The rear frame of a toy tank's gearbox holds a lengthwise 2 mm shaft and, square to it, a pressed-in 2 mm pin for a crown gear. From their crossing, the shaft needs a bearing 10.6 to 14.6 mm ahead, short of its pinion (5 to 10 mm ahead), and the gear, with a disc of 8.3 mm radius 2.6 to 5.4 mm to the left, runs between faces 4.3 mm to the right and 13.5 mm to the left. The frame sits on two bosses 20.6 mm ahead, 5 mm to each side and 4.2 mm up, for 2.2 mm screws. It keeps a loose M3 nut pocketed 12.6 mm ahead, top 17.1 mm down, with a screw tip 0.3 mm higher, and clears a 3.5 mm axle 8.6 mm ahead and 6.5 mm down, whose gear (radius 8.3 mm) lies 6.2 to 12.7 mm left; teeth push the pin with 35 N, and a post of the hull, 15.8 to 17.8 mm left, takes the pin's end and fixes its distance from the axle; 100,000 a year.

Moulded acetal is its own bearing, so one piece can be frame, bearing and nut keeper. The shaft's bore is 2.1 mm, closed all round and 4 mm long, in a lug under a 2 mm plate. The plate is cored out above the lug, so that no thick spot sinks and distorts the bore.

Two cheeks 2 mm thick hang from the plate and give the gear its faces. Their holes are 1.96 mm, tight on the pin, and being closed they can't spread under the teeth's push. A window in the plate lets the gear's disc turn through it. A cross wall stiffens the frame beside the bearing.

A leg 4 mm wide and 1.5 mm thick reaches down ahead of the axle and ends 0.9 mm above the nut. The nut can't leave its pocket, and the screw's tip still has 0.6 mm of room. The two bores at right angles need a slide each; the rest draws straight.

The part in FreeCAD (millimetres):

```python
"""Shaft cap. The gearbox's rear frame; its leg keeps the battery door's nut in its pocket.

The origin is the toy's: x points to the rear, y to the right and z up, and shaft and pin cross at (65.6, 0, 38.5).
"""

import math
import FreeCAD as App
import Part
from FreeCAD import Vector

DRAFT = 0.6  # degrees, on walls, ribs and bosses
GEAR_PLAY = 0.1
AXLE_X, AXLE_Z = 57, 32
HALF_W = 28
SMALL_CLEAR_D = 2.5
CAP_SCREWS = [(45, -5), (45, 5)]
MODULE = 0.6
SHIFT = 0.3
PINION_TEETH = 10
AXLE_TEETH = 26
AXLE_CENTRES = MODULE * (PINION_TEETH + AXLE_TEETH) / 2
SHAFT_Z = 38.5
CROWN_BEHIND = math.sqrt(AXLE_CENTRES**2 - (SHAFT_Z - AXLE_Z) ** 2)
CROWNS = [(CROWN_BEHIND - AXLE_X, 1), (CROWN_BEHIND + AXLE_X, -1)]  # x and side of the toy's front and rear crown gears; this frame carries the rear one
CROWN_GEAR_R = 8.3
CROWN_TIP = MODULE * (PINION_TEETH / 2 + SHIFT - 1)
CROWN_BACK = 5.4
SHAFT_D = 2
PIN_HOLE = 1.96
FRAME_Z, FRAME_T, FORK_Z, FORK_END = 42.7, 2, 35.2, 3.7
FORK_IN, FORK_OUT = -4.3, 13.5  # the faces between which a crown gear runs
CAP_FROM, CAP_WALL_X, CAP_HALF = 41.5, 52, 8
JOURNALS, JOURNAL_HALF = [(-38, -34), (51, 55)], 2.6  # x from and to
DOOR_SCREW_Z = 9.7
DOOR_SCREW_L = 12


def post(x, y, d, root, tip, draft=DRAFT):
    """A round boss or core pin, d across at its tip and drafted toward its root."""
    height = abs(tip - root)
    root_r = d / 2 + math.tan(math.radians(draft)) * height
    return Part.makeCone(root_r, d / 2, height, Vector(x, y, root), Vector(0, 0, tip - root))


def rib(x0, x1, y0, y1, root, tip, draft=DRAFT):
    """A block that has the given outline at its tip and is drafted toward its root."""
    x0, x1 = sorted((x0, x1))
    y0, y1 = sorted((y0, y1))
    outlines = []
    for z, grow in ((root, math.tan(math.radians(draft)) * abs(tip - root)), (tip, 0)):
        corners = [
            Vector(x0 - grow, y0 - grow, z),
            Vector(x1 + grow, y0 - grow, z),
            Vector(x1 + grow, y1 + grow, z),
            Vector(x0 - grow, y1 + grow, z),
        ]
        outlines.append(Part.makePolygon(corners + corners[:1]))
    return Part.makeLoft(outlines, True, True)


def crown_fork(x, side, start, end):
    """The length of a frame in which a crown gear runs: a plate with its window, and two cheeks."""
    inner, outer, top = side * (FORK_IN - FRAME_T), side * (FORK_OUT + FRAME_T), FRAME_Z + FRAME_T
    plate = rib(start, end, inner, outer, top, FRAME_Z, 0)
    cheeks = [
        rib(start, end, side * (y + 0.05), side * (y + FRAME_T - 0.1), FRAME_Z, FORK_Z)
        for y in (FORK_IN - FRAME_T, FORK_OUT)
    ]
    window = rib(x - CROWN_GEAR_R, x + CROWN_GEAR_R, side * (CROWN_TIP - 0.7), side * (CROWN_BACK + 0.4), top, FRAME_Z, 0)
    pin_hole = Part.makeCylinder(PIN_HOLE / 2, 2 * HALF_W, Vector(x, -HALF_W, SHAFT_Z), Vector(0, 1, 0))
    return plate.multiFuse(cheeks).removeSplitter().cut(window).cut(pin_hole)


def journal(x0, x1):
    """The lug that hangs from a frame's plate round the layshaft."""
    return rib(x0, x1, -JOURNAL_HALF, JOURNAL_HALF, FRAME_Z + 0.5, SHAFT_Z - JOURNAL_HALF)


def journal_pocket(x0, x1):
    """What is cored out over a journal, so that its bore doesn't sink."""
    return post((x0 + x1) / 2, 0, FRAME_T, FRAME_Z + FRAME_T, SHAFT_Z + JOURNAL_HALF)


(x, side), top = CROWNS[1], FRAME_Z + FRAME_T
cap = crown_fork(x, side, CAP_WALL_X, x + FORK_END)
for block in (
    rib(CAP_FROM, CAP_WALL_X + FRAME_T, -CAP_HALF, CAP_HALF, top, FRAME_Z, 0),
    rib(CAP_WALL_X + 0.1, CAP_WALL_X + FRAME_T, side * CROWN_BACK, side * (FORK_IN - 1), FRAME_Z, FORK_Z),
    rib(CAP_WALL_X + 0.3, CAP_WALL_X + FRAME_T - 0.2, -FRAME_T, FRAME_T, FRAME_Z, DOOR_SCREW_Z + DOOR_SCREW_L + 0.6),
    journal(*JOURNALS[1]),
):
    cap = cap.fuse(block).removeSplitter()

cap = cap.cut(journal_pocket(*JOURNALS[1]))
bore_from, bore_to = JOURNALS[1][0] - 1, JOURNALS[1][1] + 1
cap = cap.cut(Part.makeCylinder((SHAFT_D + GEAR_PLAY) / 2, bore_to - bore_from, Vector(bore_from, 0, SHAFT_Z), Vector(1, 0, 0)))
for x, y in CAP_SCREWS:
    cap = cap.cut(Part.makeCylinder(SMALL_CLEAR_D / 2, FRAME_T, Vector(x, y, FRAME_Z)))

result = cap.removeSplitter()
Part.show(result)
```
